Inside a pool cleaner, a cross shaft takes power from a spur wheel to a bevel gear and on to a gearbox. It runs flooded, in chlorinated or salt water, at 70 rpm.

Positions run outward from the spur wheel's inner face, in mm:

- spur wheel's hub: 0 to 17.45
- bevel gear's hub: 17.5 to 34.9, with a ball bearing on its first 8
- gearbox gear's socket: 60.55 to 79.5, open toward the spur wheel, with a second bearing on its first 8
- housing wall: at -4.8

All three hubs have hexagon sockets, 6.15 across the flats. The spur wheel and bevel gear must stay pressed up to the bearing between them. The gearbox gear slides on during assembly and must pull off again. A jammed track puts 1.37 N m through the shaft. Two go into each cleaner, so 60,000 are made a year.

Three hexagon sockets call for hexagon bar: 6 mm across the flats drives them all without keys or pins. Salt water makes it 316 stainless. The bar is cut to 82 mm and turned only at the ends and grooves.

The shaft runs from -3 to 79, which stops 0.5 mm short of the gearbox socket's floor. Both ends are chamfered so that the hubs start easily.

Two grooves, 5 mm in diameter and 0.8 mm wide, take standard retaining clips. One lies just inside the spur wheel and one just beyond the bevel gear, each 0.1 mm off its hub, so the two hubs hold the bearing between them. The clips don't press, though: with 0.1 mm of play for each 0.7 mm clip in its groove, and 0.05 mm between spur wheel and bearing, the end play is 2 x (0.1 + 0.1) + 0.05 = 0.45 mm. Under load, tooth thrust presses the bevel gear onto the bearing. The spur wheel can stand up to 0.45 mm off it. Its straight teeth still drive there, but the hubs don't stay pressed up to the bearing, so the shaft as drawn misses that need. The second groove must move 0.55 mm outward, and a stainless wave washer go between the bevel gear and its clip. The washer then has 0.45 + 0.55 = 1 mm of room, so it must be higher than that when free, and its bore must pass the bar's 6.93 mm corners. It presses the bevel gear onto the bearing and, through the shaft and the first clip, the spur wheel too. The gearbox end stays plain and slides freely.

The second groove is the weakest place in torsion: 16 x 1370 / (π x 5³) = 56 MPa, which 316 carries easily.

The part in OpenSCAD (millimetres):

```openscad
// Side shaft. Two clips hold the spur wheel and the bevel gear at the bearing between them.
//
// Z runs outward from the shaft's inner end, which lies 3 mm inboard of the spur wheel's inner face.
// The constants named X count from the middle of the cleaner, where that face is at 46.

$fn = 96;

IMPELLER_X = 90;
BEVEL = [2, 14, 7];  // module, teeth, face
HEX = 6;
HEX_CHAMFER = 0.7;
HEX_CORNER = HEX / sqrt(3);
CLIP_D = 5;
CLIP_GROOVE_W = 0.8;
SPUR_X = 46;
SIDE_SHAFT_X = [43, 125];

// From a mitre gear's apex to its small end.
function bevel_toe(gear) = round(10 * (gear[0] * gear[1] / 2 - gear[2] / sqrt(2))) / 10;

SIDE_SHAFT_L = SIDE_SHAFT_X[1] - SIDE_SHAFT_X[0];
SIDE_CLIP_X = [SPUR_X - 0.1 - CLIP_GROOVE_W, IMPELLER_X - bevel_toe(BEVEL) + 0.1];  // inner flanks

// Hexagon bar along Z with both ends chamfered.
module hex_shaft(length) {
    end = HEX_CORNER - HEX_CHAMFER;
    intersection() {
        cylinder(r = HEX_CORNER, h = length, $fn = 6);
        rotate_extrude()
            polygon([[0, 0], [end, 0], [end + 1, 1], [end + 1, length - 1], [end, length], [0, length]]);
    }
}

module clip_groove(z) {
    rotate_extrude()
        translate([CLIP_D / 2, z])
            square([5 - CLIP_D / 2, CLIP_GROOVE_W]);
}

difference() {
    hex_shaft(SIDE_SHAFT_L);
    for (x = SIDE_CLIP_X)
        clip_groove(x - SIDE_SHAFT_X[0]);
}
```
